In our parking brake a cylinder on one side of a fixed body and an anvil on the other must float together by 0.5 mm. Two distance pieces join them, 56.5 mm apart, sliding through the body. Design that piece.

The body is 20 mm thick. The cylinder's face rests on its top; the anvil's face lies 28.5 mm below its underside. An M8 screw passes through each piece from the anvil into the cylinder. A return spring with a 17.3 mm inside diameter surrounds the lower part. The body's holes will be reamed to suit you.

The brake clamps with 1,900 N, centred 28 mm to one side of the line through the two pieces. Friction drags the anvil sideways with 760 N. Dusty, indoors; 900 a year.

Length is simple: 20 plus 28.5 makes 48.5 mm, and it sets the brake's gap, so the ends are turned square.

The diameter has to slide well and resist bending. The clamp force sits 28 mm off the posts, so each carries 950 N × 28 mm = 27 N m. I choose 16 mm, a common reamer size that goes through the spring with room to spare. With a 9 mm hole for the M8 screw, that moment gives about 75 MPa, and the friction drag adds about 40. C45 carries that easily.

The outside is 15.92 mm, for 0.08 mm of play in a 16 mm hole. That is enough to float without sticking. Bright C45 bar is turned and drilled, with 0.3 mm edges so that it enters the hole cleanly, then zinc-plated against rust that would jam it.

The part in CadQuery (millimetres):

```python
"""Caliper post."""

import cadquery as cq

DISC_T = 5
BRAKE_GAP = 20
PAD_T = 3
PAD_GAP = 0.5
CALIPER_T = 20
POST_D = 16
POST_PLAY = 0.08
CLEARANCE = {3: 3.4, 4: 4.5, 5: 5.5, 6: 6.6, 8: 9, 10: 11, 12: 13.5, 16: 17.5}
ANVIL_DROP = BRAKE_GAP + DISC_T + PAD_GAP + PAD_T


result = (
    cq.Workplane("XY")
    .circle((POST_D - POST_PLAY) / 2)
    .circle(CLEARANCE[8] / 2)
    .extrude(CALIPER_T + ANVIL_DROP)
    .edges("%CIRCLE")
    .chamfer(0.3)
)
```
